When our gripper opens fully, its nut runs down the lead screw and must stop softly, then firmly. Design the end stop; 1,200 a year.

Datum: the screw's end face, z = 0, z toward the nut. The end is 6 mm across for 2.2 mm, then the 8 mm thread begins. It has an M3 thread in its centre for a cap screw with a 5.5 mm head. A rubber ring, 6 mm bore and 2 mm cord, sits on the 6 mm end as the cushion. It may be squeezed by 0.3 mm, no more.

The nut's underside is flat, 11 x 15 mm, round its thread. At full motor force it arrives with 1,830 N. Levers sweep past on both sides and leave a space 14 mm across. Some grease, and splashes of water, since the stop lies outside the motor room's seal.

A flat washer would let the nut crush the rubber, so this one is a cup. The ring stands in it 0.3 mm proud; after that squeeze, 15% of its cord, the nut lands on steel.

It is turned from cold-drawn 304 bar in one chucking. The bore is 10.6 mm, which clears the ring's 10 mm outside and leaves it room to bulge. The outside is 13 mm, inside the levers' 14 mm. The rim is 4.2 mm high: a 2.5 mm floor plus 1.7 mm of wall.

The full hit is the hard case. The nut is only 11 mm wide, so it lands on two arcs of the rim, about 4.6 mm from the middle line; the screw head holds at about 1.8 mm. Half the force, 915 N, on 2.8 mm would put 250 MPa in the floor alone, 9.8 × 2.5 mm. That is above soft 304's yield of about 200 MPa, and the rim hardly helps: its two walls, 1.2 × 1.7 mm each, raise the section modulus only from 10.2 to 11.0 mm³, and its lip still sees 233 MPa. So the bar must be cold-drawn, with a yield of at least 350 MPa, and a full-force landing must be tested. The 3.2 mm hole clears the M3 screw, which sees 1,830 / 5.03 = 364 MPa.

CAD program (OpenSCAD, mm):

```openscad
// Stop washer. A cup round the buffer; the nut lands on its rim before the fingers meet the frame.
//
// z = 0 is the floor's outer face, under the screw head; the lead screw's end face is at z = 2.5.

$fn = 96;

BUFFER_T = 2;
BUFFER_SQUEEZE = 0.3;
STOP_D = 13;
STOP_BORE = 10.6;
STOP_HOLE = 3.2;
STOP_T = 2.5;

STOP_RIM = STOP_T + BUFFER_T - BUFFER_SQUEEZE;

eps = 0.01;

difference() {
    cylinder(d = STOP_D, h = STOP_RIM);
    translate([0, 0, STOP_T])
        cylinder(d = STOP_BORE, h = STOP_RIM - STOP_T + eps);
    translate([0, 0, -eps])
        cylinder(d = STOP_HOLE, h = STOP_RIM + 2 * eps);
}
```
